Each end of a slide's toothed drive belt lies in eight grooves of the carriage and must be kept from climbing out. The belt is T5, 22 mm wide, and its body stands 1.0 mm above the grooved seat. Taking the middle of the eight grooves as datum, the seat has M3 threads at ±10 along the belt and ±13.7 across it, 7.3 mm deep. It lies at the bottom of a well 34 mm wide that is open to the top, with an end wall 23.5 mm from the datum whose corners have a 3.3 mm radius. Anything fitted there must stay under 23 mm high. The belt pulls with up to 585 N, and its tooth flanks lean 20 degrees. 1600 a year.

The grooves take the pull; this piece only holds the belt down. Flanks at 20 degrees turn 585 N into 585 × tan 20° = 213 N of lift, about 53 N for each of four M3 screws.

So it's a simple milled block of 6061-T6, 40 × 33 × 6.5 mm. The 40 mm covers all eight teeth at 5 mm pitch, and the 33 mm leaves 0.5 mm each side in the well. Its square corners stop 3.5 mm short of the end wall, clear of the radius.

Underneath runs a channel 22.6 mm wide and 0.96 deep. The belt's body is 1.0 thick, so it is pinched by 0.04 mm before the block's edges land on the seat. The screws then tighten metal to metal and can't crush the cords. With M3 × 12 screws, 5.5 mm of thread holds in the carriage.

The model, in build123d:

```python
"""Belt clamp."""

from build123d import *

SIDES = (-1, 1)
CLEAR = {2.5: 2.9, 3: 3.4, 4: 4.5, 5: 5.5}
CLAMP_L = 40
CLAMP_W = 33
CLAMP_H = 6.5
CLAMP_CHANNEL = 22.6
CLAMP_LAND = 0.96
CLAMP_SCREWS = [(a * 10, b * 13.7) for a in SIDES for b in SIDES]


def turned(profile):
    """A solid of revolution about z through (diameter, z)."""
    with BuildPart() as solid:
        with BuildSketch(Plane.XZ):
            Polygon(*[(d / 2, z) for d, z in profile], align=None)
        revolve(axis=Axis.Z)
    return solid.part


def mouth(d, lead_in):
    return [(0, 0), (d + 2 * lead_in, 0), (d, -lead_in)] if lead_in else [(0, 0), (d, 0)]


def plain_hole(d, depth, lead_in=0):
    add(turned([*mouth(d, lead_in), (d, -depth), (0, -depth)]), mode=Mode.SUBTRACT)


with BuildPart() as clamp:
    Box(CLAMP_L, CLAMP_W, CLAMP_H, align=(Align.CENTER, Align.CENTER, Align.MIN))
    Box(CLAMP_L, CLAMP_CHANNEL, 2 * CLAMP_LAND, mode=Mode.SUBTRACT)
    with Locations(*[(x, y, CLAMP_H) for x, y in CLAMP_SCREWS]):
        plain_hole(CLEAR[3], CLAMP_H)

result = clamp.part
```
